A small pawl keeps a drill chuck from opening under hammer blows and in reverse. It turns with the chuck's sleeve. Radii are from the chuck's axis, angles from the pawl's pivot.

- Pivot: a 2 mm hardened pin at 15.25 mm radius, 0°, across a slot 5.5 mm wide.
- Toothed body: 35 teeth, module 0.7, 25° flanks, 25 mm outside and 22.75 mm at the root. The tooth centred at 21.4° pushes toward the pivot with 1.35 kN, and must not throw the pawl out. Turned the other way, the teeth must lift it.
- Release: a cam presses inward near -43°, down to 15.5 mm radius. The whole pawl must then clear the teeth. Before that, the cam's face runs from 15.5 mm at -15.5° to 18.1 mm at -40.5°.
- Spring: about 1 N inward, near 25°.
- Room: 17.9 mm radius outside.
- Up to 3,000 rpm, in dust; 20,000 a year.

The pawl is one flat outline with a hole, which suits pressing and sintering. Hardening then protects the nose.

The nose's loaded face is angled so that the tooth's thrust passes just inside the pivot. That draws the nose in under load, yet does not wedge it. The back of the nose slopes, so the teeth lift it when they turn the other way.

The pawl is 5.3 mm thick, with 0.2 mm of play in the slot. On the pin, 1.35 kN gives 1,350 / (2 x 5.3) = 127 MPa. The hub leaves 1.5 mm of wall round the 2.1 mm hole, enough for powder to fill.

The tail reaches 11 mm from the pivot, twice as far as the nose, so the cam needs little force. A 12.5° swing brings the tail in to 15.5 mm and lifts the nose about 0.36 mm clear. The long tail also means that spin presses the nose in, not out.

The part in FreeCAD (millimetres):

```python
"""Pawl. The origin is its pivot."""

import FreeCAD as App
import Part
from FreeCAD import Vector
from math import cos, radians, sin

GAP = 0.2
PIN_D = 2
PIN_R = 15.25
WINDOW_W = 5.5
PAWL_T, PAWL_BORE, PAWL_HUB_R = WINDOW_W - GAP, PIN_D + 0.1, 2.55
PAWL_NOSE = [(12.8, 3), (12.9, 12.3), (11.95, 14.7), (11.8, 17.6), (12.9, 19.8), (13.3, 25), (14.6, 25), (17.1, 6)]  # radius, angle
PAWL_ARM = [(15.3, -8), (15.3, -17), (16.1, -27), (17, -37), (16, -41.5), (13.75, -18)]
PAWL_TAIL = (16.7, -40)
PAWL_TAIL_R = 1


def polar(r, angle):
    return r * cos(radians(angle)), r * sin(radians(angle))


tail, *outline = (Vector(*polar(*corner), 0) - Vector(PIN_R, 0, 0) for corner in (PAWL_TAIL, *PAWL_NOSE, *PAWL_ARM))
pawl = Part.Face(Part.makePolygon(outline + outline[:1])).extrude(Vector(0, 0, PAWL_T))
pawl = pawl.multiFuse([
    Part.makeCylinder(PAWL_HUB_R, PAWL_T),
    Part.makeCylinder(PAWL_TAIL_R, PAWL_T, tail),
])
pawl = pawl.cut(Part.makeCylinder(PAWL_BORE / 2, PAWL_T))

result = pawl.removeSplitter()
Part.show(result)
```
